- Job: keeps a round bar from turning. The bar carries the forks of a robot's rear rest, and this piece ties it to a strut that runs down to the deck.
- Bar: 20 mm across, plain, lying crosswise. It is pushed in from the side after the other pieces are in place.
- Strut: flat, 6 mm thick, with a 6.6 mm hole 58 mm behind and 40 mm below the bar's axis. It takes an M6 screw 16 mm long.
- Load: 670 N of cargo laid on the forks, 80 mm from the bar, makes 54 N m. Three posts grip the bar as well, so a quarter, about 13 N m, comes here. The strut's line passes 30 mm from the bar's axis, so it carries about 450 N.
- The angle is set at assembly and then stays.
- Outdoors; 40 a year.

The strut's hole lies √(58² + 40²) = 70.5 mm from the bar, so the piece is a short arm of that length: a round end of 20 mm radius at the bar, one of 10 mm at the strut, and straight tangents between. It is milled from 6061-T6, 12 mm thick.

The bar is plain and the angle is set on the robot, so a set screw suits it better than a key. An M6 screw, 10 mm long, presses on the bar from the back of the round end. That end has 10 mm of metal outside the bore, just the screw's length. At about 5 kN and a friction of 0.15 on both sides of the bar it holds 2 × 0.15 × 5,000 × 0.010 = 15 N m, against the 13 needed. That margin is thin, so the screw must be drawn up fully.

The bore is 20.1 mm with a lead-in, so the bar slides through by hand. The strut's end is tapped M6 right through; its screw has 10 mm of thread left after the strut.

The model, in OpenSCAD:

```openscad
// Rest lever.
//
// The bar's axis is z, and the strut's hole lies on +x. On the robot the arm slopes 34.6 degrees down to the rear.

$fn = 96;

eps = 0.01;

LEAD_IN = 0.5;
BAR_D = 20;
LEVER = [58, -40];

length = norm(LEVER);
thickness = 12;
hole_d = 6;

// Two circles along x and their tangents.
module pear(r0, r1, length) {
    hull() {
        circle(r0);
        translate([length, 0]) circle(r1);
    }
}

// A fitted bore with its lead-in at the top.
module seat(d, top, bottom) {
    translate([0, 0, bottom - eps])
        cylinder(d = d, h = top - bottom + 2 * eps);
    translate([0, 0, top - LEAD_IN])
        cylinder(r1 = d / 2, r2 = d / 2 + LEAD_IN + eps, h = LEAD_IN + eps);
}

module rest_lever() {
    difference() {
        linear_extrude(thickness) pear(20, 10, length);

        seat(BAR_D + 0.1, thickness, 0);

        translate([length, 0, -eps])
            cylinder(d = hole_d, h = thickness + 2 * eps);

        // cross hole from the front into the bar's bore
        translate([0, 0, thickness / 2])
            rotate([0, -90, 0])
                cylinder(d = hole_d, h = 21);
    }
}

rest_lever();
```
